This is the sliding spindle that carries a Morse 2 centre (17.78 mm at the gauge line, 0.05 mm per mm, shank 64 mm) in a tailstock, under 800 N along and 500 N across at a point 36 mm ahead of it. It runs in an iron barrel 158 mm long with a bore of 25 +0.006 mm, and is clamped near the front; a fixed 6.4 mm dog rises to the axis 76.1 mm behind the barrel's front face, must stop the advance after 27 mm of travel, and must push the centre out in 3 mm of further return. A yoke 12 mm thick, with a 16 mm bore and a 4 mm cross pin at mid-thickness, drives the tail and is 4.5 mm behind the barrel at full advance; 300 a year, in chips and oil.

Wear outside and in the taper calls for a hard skin, while the tail must still be drilled for its pin at assembly. So I turn it from 16MnCr5, case-harden it to 60 HRC except at the tail, and grind the outside and the taper.

The outside is 24.99 mm, which with its tolerance gives 0.010 to 0.022 mm of play. The body is 181 mm long: the barrel, 4.5 mm behind it and 18.5 mm of reach in front. At full reach 500 N bends it with 27 N m at the barrel's mouth, about 22 N/mm².

The slot for the dog is 6.6 mm wide and 36.4 mm long: 27 mm of travel, 3 mm to eject and the dog's 6.4 mm. It starts 61.4 mm from the front, 3 mm ahead of the seated centre's tail, and stays inside the barrel.

The tail steps down to a 16 mm spigot, so thrust goes through the shoulder and not the pin. A fine ring near the tail marks the end of the stroke.

CAD program (build123d, mm):

```python
"""Quill."""

from math import radians, tan
from build123d import *

PITCH = {5: 0.8, 6: 1, 8: 1.25, 10: 1.5, 12: 1.75}  # ISO metric coarse
GROUND_PLAY = 0.01
TIGHT = 0.02
EDGE = 0.5
PIN = 4
QUILL = 25
QUILL_L = 181
ADVANCE, RETRACT, EJECT = 20, 7, 3  # wound back past its stroke, the quill leaves the centre on the stop screw
MORSE, MORSE_TAPER, MORSE_L = 17.78, 0.05, 64  # Morse 2, DIN 228
SOCKET_DRILL, SOCKET_L, TANG_SLOT, CENTRE_IN = 14.5, 67, 6.6, TIGHT / MORSE_TAPER
SPIGOT = 16
YOKE_T = 12
DOG = 6.4
CENTRE_END = CENTRE_IN + MORSE_L
STOP_FROM, STOP_TO = CENTRE_END - EJECT, CENTRE_END + RETRACT + DOG + ADVANCE
MARK_W, MARK_DEPTH, MARK_AT = 0.6, 0.3, QUILL_L - 5  # ring that shows the end of the stroke


def turned(profile):
    """A solid of revolution from (radius, z), listed along z."""
    with BuildPart() as part:
        with BuildSketch(Plane.XZ):
            Polygon((0, profile[0][1]), *profile, (0, profile[-1][1]), align=None)
        revolve(axis=Axis.Z)
    return part.part


def drilled(at, way, d, depth, tap_depth=0):
    """The room of a drilled hole with its point; with tap_depth, d is the thread."""
    r = (d - PITCH[d] if tap_depth else d) / 2
    mouth = [(d / 2, 0), (d / 2, tap_depth), (r, tap_depth)] if tap_depth else [(r, 0)]
    return Plane(at, z_dir=way) * turned([*mouth, (r, depth), (0.05, depth + (r - 0.05) * tan(radians(20)))])


def morse(z):
    """Radius of the Morse 2 taper, z behind its gauge line."""
    return (MORSE - MORSE_TAPER * z) / 2


QUILL_R, SPIGOT_R = (QUILL - GROUND_PLAY) / 2, (SPIGOT - GROUND_PLAY) / 2
TAPER_L = (MORSE - SOCKET_DRILL) / MORSE_TAPER

with BuildPart() as quill:
    add(turned([(QUILL_R - EDGE, 0), (QUILL_R, EDGE), (QUILL_R, MARK_AT), (QUILL_R - MARK_DEPTH, MARK_AT), (QUILL_R - MARK_DEPTH, MARK_AT + MARK_W), (QUILL_R, MARK_AT + MARK_W),
                (QUILL_R, QUILL_L), (SPIGOT_R, QUILL_L), (SPIGOT_R, QUILL_L + YOKE_T - EDGE), (SPIGOT_R - EDGE, QUILL_L + YOKE_T)]))
    # Morse 2 socket
    add(drilled((0, 0, 0), (0, 0, 1), SOCKET_DRILL, SOCKET_L), mode=Mode.SUBTRACT)
    add(turned([(morse(0), 0), (morse(TAPER_L), TAPER_L)]), mode=Mode.SUBTRACT)
    # DIN 228 tang slot, lengthened for the stop screw's dog; it never leaves the barrel
    with BuildSketch(Plane.YZ):
        with Locations((0, (STOP_FROM + STOP_TO) / 2)):
            SlotOverall(STOP_TO - STOP_FROM, TANG_SLOT, rotation=90)
    extrude(amount=QUILL, both=True, mode=Mode.SUBTRACT)
    with Locations(Plane.XZ), Locations((0, QUILL_L + YOKE_T / 2)):
        Hole(PIN / 2)

result = quill.part
```
